- Hooks the two halves of a folding cutlery handle together. It is fixed in one half's face plate and catches behind the other's.
- Datum: the fixed plate's sliding face. That plate is 0.8 mm thick, with a 1.9 mm hole that opens at 90° to 2.8 mm on the far side. Nothing may stand out there, because a knife turns against it.
- The other plate begins 0.15 mm from the datum and is 0.8 mm thick. It has a keyhole with a 4.4 mm round end and a slot 2.7 mm wide, and the stud travels 4 mm between them.
- Behind it there is 1.6 mm of free depth.
- A flat steel tab can stand against the side of the stud there and lock the slide: 50 N.
- The set is stored wet.
- Two per set, 200,000 a year.

A turned pin would waste wire and time at this number, so the stud is cold headed from 304 wire, which is ductile enough to be spread afterwards and doesn't rust.

The neck is 2.5 mm in a 2.7 mm slot. It is 0.95 mm long, the plate's 0.8 mm plus the 0.15 mm gap. The head is 4 mm across, so it drops through the round end with 0.2 mm to spare all round and laps 0.65 mm over each side of the slot, of which 0.45 mm bears, inside the chamfer. At 1.3 mm high it leaves 0.3 mm free behind it and still gives the locking tab a straight side to meet. Chamfers of 0.2 mm help it find the keyhole.

The neck's end is a shoulder on the fixed plate. The tenon beyond it is spread until it fills the hole and the countersink, flush with the far side. That 1.9 mm section is the weakest. The tab pushes about 1.6 mm out from the fixed plate: 50 x 1.6 / 0.67 = 120 MPa in bending.

CAD program (CadQuery, mm):

```python
"""Stud."""

import cadquery as cq

LINER_T = 0.8
TENON_HOLE = 1.9
SINK_D = 2.8
STUD_HEAD_D, STUD_HEAD_H, STUD_CHAMFER = 4, 1.3, 0.2
GAP = 0.15  # between the liners, which are the two plates: a spring catch presses them apart until the studs' heads bear
STUD_NECK_D, STUD_NECK_H = 2.5, LINER_T + GAP


def spread_tenon():
    """As it is set in a liner that lies on the shoulder at z = 0."""
    sink_h = (SINK_D - TENON_HOLE) / 2
    return (
        cq.Workplane("XZ")
        .polyline([
            (0, 0),
            (TENON_HOLE / 2, 0),
            (TENON_HOLE / 2, LINER_T - sink_h),
            (SINK_D / 2, LINER_T),
            (0, LINER_T),
        ])
        .close()
        .revolve(360, (0, 0), (0, 1))
    )


def stud_body():
    head = (
        cq.Workplane("XY", origin=(0, 0, -STUD_NECK_H))
        .circle(STUD_HEAD_D / 2)
        .extrude(-STUD_HEAD_H)
        .edges("%CIRCLE")
        .chamfer(STUD_CHAMFER)
    )
    neck = cq.Workplane("XY").circle(STUD_NECK_D / 2).extrude(-STUD_NECK_H)
    return head.union(neck)


body = stud_body()

result = body.union(spread_tenon())
```
